Design the lid for a drone's 10 litre spray tank. It is opened at every refill, with wet gloves.

The HDPE neck stands 27 mm clear of its flange. Its ridge is trapezoidal: 112 mm across, 2.5 mm deep, 8 mm pitch, one and a half turns, 2.4 mm wide at the crest with 15 degree flanks. The neck is 107 mm across between the turns and ends in a narrow sealing edge at 101 to 102 mm diameter. The ridge's middle climbs from 22.4 to 10.4 mm below that edge. A 2 mm silicone ring, 98.4 x 108.6 mm, seals there at 1.6 mm and should stay in the lid. The lid must come off in under two turns.

Up to 4 L/min is pumped out below, so air has to enter, but no liquid may leave. A bought duckbill valve does this; it buttons into a 4 mm hole in a 2.5 mm wall. The lid meets pesticides, sun and -10 to 40 °C. Hand torque is about 2 N m. We build 1,500 machines a year, with one lid each.

PP resists the chemicals and turns freely on an HDPE neck. It must be an impact copolymer with carbon black, because plain PP turns brittle near 0 °C and in the sun. I mould the cap on a plain core and cut its groove on the lathe, so the tool needs no unscrewing core. The groove is 3.2 mm wide and has 0.5 mm of play on the radius, room for dirt and for a neck that isn't quite round.

Inside, the crests are 108 mm across, slightly less than the silicone ring, so the ring stays in when the cap is off. Within the ring's seat the underside steps up by 1.3 mm, which leaves a light 2.2 mm top. Six radial ribs and a ring stiffen it against bowing off the seal.

Six upright bars on the skirt, 12 mm wide, bring the cap to about 121 mm across and give wet gloves something to push on. At the centre a raised boss, hollow below, has the 2.5 mm wall and 4 mm hole for the valve.

The model, in CadQuery:

```python
"""Filler cap."""

import math
import cadquery as cq

DRAFT = 1
FILLER_D = 112
FILLER_TOP = 384
SPOUT_TOP = 354


class Neck:
    """A coarse trapezoidal thread; play is the cap's, on the radius."""

    def __init__(self, d, bore, height, pitch, depth, play):
        self.d, self.bore, self.height = d, bore, height
        self.pitch, self.depth, self.play = pitch, depth, play


FILLER_NECK = Neck(FILLER_D, 101, FILLER_TOP - SPOUT_TOP, 8, 2.5, 0.5)
THREAD_TURNS, THREAD_LEAD_IN, THREAD_FLANK, THREAD_CREST, THREAD_GROOVE = 1.5, 1.5, 15, 0.3, 0.4  # the plain lead-in, crest and groove in pitches
CAP_TOP = 3.5
CAP_SIDE = 2.1
CAP_STEP = 1.3
CAP_H = 29
CAP_RING_R = 40
CAP_GASKET_T = 2
CAP_GASKET_LAP = 1.3
VENT_VALVE_D = 4


def tan(degrees):
    return math.tan(math.radians(degrees))


def revolved(profile):
    """Revolves an outline of (radius, z) about Z."""
    return cq.Workplane("XZ").polyline(profile).close().revolve(360, (0, 0, 0), (0, 1, 0))


def thread_turn(radius, depth, width, pitch, z):
    """One turn of a right-hand trapezoidal ridge that is width wide at radius; it starts on +x at z."""
    foot = width / 2 + depth * tan(THREAD_FLANK)
    helix = cq.Wire.makeHelix(pitch, pitch, radius, cq.Vector(0, 0, z))
    return (
        cq.Workplane("XZ")
        .polyline([(radius - depth, z - foot), (radius, z - width / 2), (radius, z + width / 2), (radius - depth, z + foot)])
        .close()
        .sweep(helix, isFrenet=True)
    )


def thread_start(size):
    """The middle of the neck's ridge at its lower end, from the cap's gasket seat."""
    return -(THREAD_LEAD_IN + THREAD_TURNS) * size.pitch


def cap_bore(size):
    """The radius of the crests of a cap's thread."""
    return size.d / 2 + size.play - size.depth


def cap_radius(size):
    return size.d / 2 + size.play + CAP_SIDE


def groove_start(size):
    """The middle of the cap's groove on +x. Drawn tight, its lower flank bears on the neck's ridge."""
    return thread_start(size) + (THREAD_GROOVE - THREAD_CREST) * size.pitch / 2 + size.play * tan(THREAD_FLANK) - 0.03


def screw_cap(size, height, threaded):
    """A cap that comes off its neck in under two turns; z = 0 is the gasket's seat."""
    bore, floor, outer, rim = cap_bore(size), size.d / 2 + size.play, cap_radius(size), CAP_TOP - height
    seat, relief = size.bore / 2 - CAP_GASKET_LAP, -THREAD_LEAD_IN * size.pitch
    cap = revolved([(0, CAP_STEP), (seat - 0.6, CAP_STEP), (seat, 0), (bore, 0), (bore + 0.25, rim + 1), (bore + 1.2, rim), (outer + 0.3, rim), (outer, CAP_TOP - 1.5), (outer - 1.5, CAP_TOP), (0, CAP_TOP)])
    if threaded:
        cap = cap.cut(cq.Workplane("XY", origin=(0, 0, relief)).circle(floor).extrude(-CAP_GASKET_T - relief))
        for turn in (-1, 0, 1):
            cap = cap.cut(thread_turn(floor - 0.01, size.depth + 0.3, THREAD_GROOVE * size.pitch, size.pitch, groove_start(size) + turn * size.pitch))
    return cap


threaded = True

radius = FILLER_D / 2
cap = screw_cap(FILLER_NECK, CAP_H, threaded)

grip = (
    cq.Workplane("XY", origin=(cap_radius(FILLER_NECK) + 0.3, 0, CAP_TOP - CAP_H))
    .placeSketch(cq.Sketch().rect(3.2, 12).vertices().fillet(1.2))
    .extrude(CAP_H - 2, taper=DRAFT)
)
rib = cq.Workplane("XY", origin=(radius - 17, 0, 2)).slot2D(32, 3.2).extrude(6.5, taper=3)
for k in range(6):
    cap = cap.union(grip.rotate((0, 0, 0), (0, 0, 1), 30 + 60 * k))
    cap = cap.union(rib.rotate((0, 0, 0), (0, 0, 1), 30 + 60 * k))

cap = cap.union(revolved([(CAP_RING_R - 1.5, 3), (CAP_RING_R + 1.5, 3), (CAP_RING_R + 0.6, CAP_TOP + 1.2), (CAP_RING_R - 0.6, CAP_TOP + 1.2)]))
cap = cap.union(
    cq.Workplane("XY", origin=(0, (10 + radius) / 2, 3))
    .placeSketch(cq.Sketch().rect(14, radius - 10).vertices().fillet(2))
    .extrude(CAP_TOP + 1 - 3, taper=10)
)
cap = cap.union(revolved([(0, 2), (18, 2), (16, 7), (0, 7)]))
cap = cap.cut(revolved([(0, 0), (15.8, 0), (14.3, 4.5), (0, 4.5)]))
cap = cap.cut(cq.Workplane("XY").circle(VENT_VALVE_D / 2).extrude(8))

result = cap
```
